- Covers the rear of a coated aluminium heat plate that runs at up to 55 °C and stands between baths at 3 kV. People can reach it from behind.
- The plate's rear face is flat and 312.5 mm high. The side walls stand 390 mm apart and reach 13 mm behind that face.
- An ABS holder for a full 600 ml waste bottle, about 7 N, is cemented to the panel's back. A small drain valve is mounted there too.
- The panel must be free to grow differently from the plate.
- Splashes of buffer; wiped with mild detergent.
- 200 needed each year.

An insulating cover that an ABS holder can be cemented to is best made of ABS itself. At 200 a year it is sawn from 5 mm sheet, with no mould. It is not laser-cut, as ABS melts at the edge and gives off hydrogen cyanide.

It is a plain rectangle, 381 × 312.5 mm, as high as the plate. The width leaves 4.5 mm to each side wall, far more than it grows: ABS outgrows aluminium by about 57 × 10⁻⁶ per degree, so a 30 °C rise gives 381 × 57 × 10⁻⁶ × 30 = 0.65 mm over the full width.

Screws would hold the panel against that movement and open paths to the metal. It therefore has no holes, and its flat face suits soft foam tape, which gives in shear. With 1 mm tape the panel's back lies 6 mm behind the plate, still within the side walls.

CAD program (OpenSCAD, mm):

```openscad
// Back panel, drawn lying flat: its height runs along y from the lower edge, its thickness along z.

$fn = 96;

PLATE_LOW = 86;
PLATE_TOP = 398.5;
PLATE_H = PLATE_TOP - PLATE_LOW;
PANEL_W = 381;
PANEL_T = 5;

translate([-PANEL_W / 2, 0, 0])
    cube([PANEL_W, PLATE_H, PANEL_T]);
```
